This is the arm of a horizontal toggle clamp. It carries an adjustable spindle that presses on the work.

- Datum: the hinge on the base; x forward, z up, arm shut and level.
- Hinge: rivet in 6.5 mm holes at 0, 0, through a base lobe 6 mm thick.
- Drive: a second such rivet at x 0, z 19, through a handle 6 mm thick. Both rivets are fast in the arm.
- Spindle: M8, ISO 273 medium clearance, upright, 13 mm nuts and flanged washers; adjustable from x 25 to at least x 55.
- Loads: 2,270 N upward at x 25, or 900 N at the outermost setting. The handle answers with 3.5 kN; the hinge carries 5.1 kN.
- Room: underside at z 2 or higher from x 10 forward. Beside the hinge, outer faces within 7 mm of the centre plane, so that mounting screws pass the rivet heads.
- Indoor damp and chips; 100,000 a year.

A spindle that slides needs a long slot, and both pivots need a fork. One strip of 3 mm S235, folded half a turn at the nose, gives both without milling. It is stamped and then zinc plated.

The legs stand 9 mm apart for the M8 spindle, which can move out to x 61.5. Behind the slot they step inward at 17°, so the ears are 6 mm apart and straddle base and handle. Their outer faces are then 6 mm from the centre plane.

The outermost load sets the depth. With 16 mm legs, 900 N × 46.1 mm over 256 mm³ gives 162 MPa where the straight underside ends, against a yield of 235. That underside lies at z 6.

The ears have a 7.5 mm radius around both holes. At the hinge, 5.1 kN over 2 × 8.5 × 3 mm² is 100 MPa. Radii of 8 mm above and below lead the legs into the ears without a sharp corner.

The part in CadQuery (millimetres):

```python
"""Bar. Unlike in the brief, the nose points to -x here, and the hinge lies at x 0, z 33.5."""

from math import cos, radians, sin, sqrt, tan
import cadquery as cq

SHEET = 3
HANDLE_T = 2 * SHEET
EYE_R = 7.5
PIVOT_D = 6.5
A = (0, 33.5)
B = (0, 52.5)
REACH, BAR_Z, BAR_H = 69, 39.5, 16
SLOT = 9  # ISO 273 medium clearance for the M8 spindle that the user fits
STEP_X, STEP_ANGLE, STEP_R = -12, 17, 4.5
EAR_RISE, EAR_BLEND_R, THROAT_R = 30, 8, 8


def polar(centre, radius, angle):
    return (centre[0] + radius * cos(radians(angle)), centre[1] + radius * sin(radians(angle)))


def bar_outline():
    """The side view, as a plate wider than the bar and open past the nose."""
    top = BAR_Z + BAR_H
    crown = polar(B, EYE_R, 90 + EAR_RISE)
    root = crown[0] - (crown[1] - top) / tan(radians(EAR_RISE))
    throat = (-sqrt((THROAT_R + EYE_R) ** 2 - (BAR_Z - THROAT_R - A[1]) ** 2), BAR_Z - THROAT_R)
    # the throat meets the lower eye on the line between their centres
    share = EYE_R / (THROAT_R + EYE_R)
    meet = (A[0] + share * (throat[0] - A[0]), A[1] + share * (throat[1] - A[1]))
    return (
        cq.Workplane("XZ")
        .moveTo(-REACH - SHEET, BAR_Z)
        .lineTo(throat[0], BAR_Z)
        .tangentArcPoint(meet, relative=False)
        .tangentArcPoint((EYE_R, A[1]), relative=False)
        .lineTo(EYE_R, B[1])
        .tangentArcPoint(crown, relative=False)
        .lineTo(root, top)
        .lineTo(-REACH - SHEET, top)
        .close()
        .pushPoints([A, B])
        .circle(PIVOT_D / 2)
        .extrude(SLOT, both=True)
        .edges("|Y")
        .edges(cq.selectors.NearestToPointSelector((root, 0, top)))
        .fillet(EAR_BLEND_R)
    )


def bar_plan(offset):
    """The space between the legs, with its walls offset from their middle lines."""
    wide, narrow = (SLOT + SHEET) / 2 + offset, (HANDLE_T + SHEET) / 2 + offset
    step = (wide - narrow) / tan(radians(STEP_ANGLE))
    nose = SLOT / 2 + SHEET - REACH
    step_end = STEP_X + offset * tan(radians(STEP_ANGLE / 2))
    step_start = step_end - step
    bend_r = STEP_R + SHEET / 2
    return (
        cq.Workplane("XY")
        .moveTo(nose, -wide)
        .threePointArc((nose - wide, 0), (nose, wide))
        .lineTo(step_start, wide)
        .lineTo(step_end, narrow)
        .lineTo(EYE_R + 1, narrow)
        .lineTo(EYE_R + 1, -narrow)
        .lineTo(step_end, -narrow)
        .lineTo(step_start, -wide)
        .close()
        .extrude(B[1] + 2 * EYE_R)
        .edges("|Z")
        .filter(lambda e: abs(e.Center().x - step_start) < 0.01)
        .fillet(bend_r + offset)
        .edges("|Z")
        .filter(lambda e: abs(e.Center().x - step_end) < 0.01)
        .fillet(bend_r - offset)
    )


result = bar_outline().intersect(bar_plan(SHEET / 2)).cut(bar_plan(-SHEET / 2))
```
